A small servo in a robot's jaw moves the left side of the lower lip through this lever. Datum: the servo's axis at the outer face of its horn; x to the head's left, y to the rear, z up. The servo lies on the +x side.

- The nylon horn points to the rear. An M2 screw holds at its axis, and a 2.2 mm tapping screw at y = 7.
- The lip has a soft socket for a 4 mm ball, centred at about x = −1.3, y = −24, z = 0. It snaps on from the front. Its mouth is 2.7 mm wide, and its rim ends 2.2 mm behind the ball's centre. The skin that holds it is softer still.
- Swing: 1° one way and 12° the other, moving the lip about 5 mm.
- The servo stalls at 0.15 N m.
- The M2 screw is 8 mm long under its head, and its thread has to reach 5 mm past the horn's face.
- 20 a year.

At stall the ball pushes with 0.15 / 0.024 = 6.25 N, so nylon is strong enough, and powder printing makes lever and ball in one piece.

A flat plate, 3 mm thick, lies against the horn. It runs back over the horn's arm, where the second screw stops it from slipping round the axis. At 3 mm thick, it leaves the M2 × 8 screw the required 5 mm of thread.

Forward, a blade narrows from 6 mm high at the axis to 3.6 mm near the tip, following the bending moment. It ends in a 6 mm pad, from which a 2.6 mm neck carries the ball. The neck is the weakest place: 6.25 N × 2.4 mm on 1.73 mm³ is about 8.7 MPa, against some 45 MPa for PA12. The neck has 0.05 mm of room all round in the socket's mouth, and the pad lies 0.2 mm behind the rim. Neck and rim touch once the lever has tilted about 1.5° in the socket, so over the rest of the swing the soft socket has to tilt with the lever in the skin.

CAD program (CadQuery, mm):

```python
"""Left lower lip paddle."""

import cadquery as cq
from math import asin, cos, exp, pi, radians, sin, sqrt

SKIN = 2.2
CROWN_Z, CHIN_Z = 107, -104
NAPE_FULL = 0.6  # fullness of the back below the ears
HEAD_ROWS = [
    (CHIN_Z, 0, -4, -4, -4, 0),
    (-101, 18, -15, 2, 22, 0),
    (-95, 31, -19, 14, 50, -0.1),
    (-86, 43.5, -21, 28, 80, -0.1),
    (-74, 55, -22.5, 39, 110, 0),
    (-58, 63, -24, 47, 131, 0.15),
    (-40, 68.5, -23, 52, 143, 0.45),
    (-20, 72, -21, 58, 152, 0.6),
    (0, 74.5, -20, 67, 158, 0.6),
    (20, 76, -21.5, 75, 162, 0.6),
    (45, 77.5, -20, 81, 163, 0.45),
    (60, 75, -16, 82, 160, 0.35),
    (75, 66, -8, 80, 152, 0.25),
    (87, 53.5, 3, 77, 140, 0.15),
    (98, 37, 19, 73, 121, 0.1),
    (104, 21, 37, 70, 100, 0),
    (CROWN_Z, 0, 67, 67, 67, 0),
]
FLESH = [
    (28, 1, 18, 11, 0, -4.2),  # eye socket
    (16, -1, 8, 10, 0, -3.2),  # beside the bridge of the nose
    (29, 19, 20, 8, 0, 0.5),  # brow ridge
    (36, -25, 17, 16, 20, 2.6),  # cheek
    (29, -45, 8, 15, 30, 1.3),  # fold beside the mouth
    (62, 22, 10, 18, 0, -2),  # temple
    (0, -91, 15, 9, 0, 1.5),  # chin
]
HORN_FACE, HORN_R = 9, 7
BALL_D = 4
BALL_DEPTH = SKIN + 3
LOWER_LIP_SIDE = (20, 8, -78, (11, -78))
PADDLE_T = 3


def pad_plane(pad, depth):
    return skin_plane(face_turn(*pad), pad[1], depth)


def boss_x(at, d, x0, x1):
    return cq.Workplane("YZ", origin=(min(x0, x1), *at)).circle(d / 2).extrude(abs(x1 - x0))


def curve(knots, values):
    """A fair (natural cubic) curve through the values, as a function."""
    n, h = len(knots), [b - a for a, b in zip(knots, knots[1:])]
    lean, pull, bend = [0] * n, [0] * n, [0] * n
    for i in range(1, n - 1):
        stiff = 2 * (h[i - 1] + h[i]) - h[i - 1] * lean[i - 1]
        kink = (values[i + 1] - values[i]) / h[i] - (values[i] - values[i - 1]) / h[i - 1]
        lean[i], pull[i] = h[i] / stiff, (6 * kink - h[i - 1] * pull[i - 1]) / stiff
    for i in range(n - 2, 0, -1):
        bend[i] = pull[i] - lean[i] * bend[i + 1]

    def at(s):
        i = min(max(sum(knot <= s for knot in knots) - 1, 0), n - 2)
        b = min(max((s - knots[i]) / h[i], 0), 1)
        a = 1 - b
        return a * values[i] + b * values[i + 1] + ((a**3 - a) * bend[i] + (b**3 - b) * bend[i + 1]) * h[i] ** 2 / 6

    return at


def latitude(z):
    return asin((2 * z - CROWN_Z - CHIN_Z) / (CROWN_Z - CHIN_Z))


HEAD_CURVES = [curve([latitude(row[0]) for row in HEAD_ROWS], [row[k] for row in HEAD_ROWS]) for k in range(1, 6)]


def head_row(z):
    return [c(latitude(z)) for c in HEAD_CURVES]


def swell(features, x, z):
    """Height of a list of swellings, with their mirror images."""
    total = 0
    for x0, z0, wide, high, slant, height in features:
        c, s = cos(radians(slant)), sin(radians(slant))
        for u in (x - x0, -x - x0):
            total += height * exp(-(((u * c + (z - z0) * s) / wide) ** 2) - (((z - z0) * c - u * s) / high) ** 2)
    return total


def head_point(turn, z):
    """A point of the head, turn radians round from the middle of the face."""
    half, front, widest, back, full = head_row(z)
    x = half * sin(turn)
    ahead = 1 / (1 + exp(-8 * cos(turn)))
    y = widest - cos(turn) * (ahead * (widest - front) * sqrt(1 + full * sin(turn) ** 2) + (1 - ahead) * (back - widest) * sqrt(1 + NAPE_FULL * sin(turn) ** 2 / (1 + exp(z / 20 + 1))))
    y -= ahead**2 * swell(FLESH, x, z) * min(half / 25, 1)
    return cq.Vector(x, y, z)


def head_normal(turn, z):
    round_it = head_point(turn + 0.01, z) - head_point(turn - 0.01, z)
    return round_it.cross(head_point(turn, z + 0.01) - head_point(turn, z - 0.01)).normalized()


def under(turn, z, depth):
    """The point that lies so deep under the head's plain surface."""
    return head_point(turn, z) - head_normal(turn, z) * depth


def face_turn(x, z):
    return asin(x / head_row(z)[0])


def skin_plane(turn, z, depth):
    """A plane so deep under the surface that looks into the head."""
    return cq.Plane(origin=under(turn, z, depth), normal=head_normal(turn, z) * -1)


def ball_tip(pad):
    """Pad, neck and ball that reach the lip's socket, and the point inside the pad where the blade ends."""
    plane = pad_plane(pad, BALL_DEPTH)
    tip = (
        cq.Workplane(plane)
        .sphere(BALL_D / 2)
        .union(cq.Workplane(plane).circle(2.6 / 2).extrude(3))
        .union(cq.Workplane(plane).workplane(offset=2.4).circle(6 / 2).extrude(3))
    )
    return tip, plane.toWorldCoords((0, 0, 3.9))


x, y, z, pad = LOWER_LIP_SIDE
tip, tip_root = ball_tip(pad)
face = x - HORN_FACE

paddle = (
    cq.Workplane("YZ", origin=(face - PADDLE_T, 0, 0))
    .polyline([(y - 3.4, z - 3.4), (y + HORN_R + 2.6, z - 2.3), (y + HORN_R + 2.6, z + 2.3), (y - 3.4, z + 3.4)])
    .close()
    .extrude(PADDLE_T)
    .edges("|X")
    .fillet(2.2)
)

# A bar through upright sections
blade = (
    cq.Workplane("XZ", origin=(face - PADDLE_T / 2, y, z))
    .rect(PADDLE_T, 6)
    .copyWorkplane(cq.Workplane("XZ", origin=tip_root.toTuple()))
    .rect(PADDLE_T, 3.6)
    .loft(ruled=True)
)

result = (
    paddle.union(blade)
    .union(tip)
    .cut(boss_x((y, z), 2.3, face - 5, face))
    .cut(boss_x((y, z), 4.6, face - 6, face - PADDLE_T))
    .cut(boss_x((y + HORN_R, z), 2.3, face - 5, face))
    .cut(cq.Workplane("XY", origin=(face, y - 6, z - 6)).box(5, 11, 12, centered=False))
    .translate((-face, -y, -z))
)
```
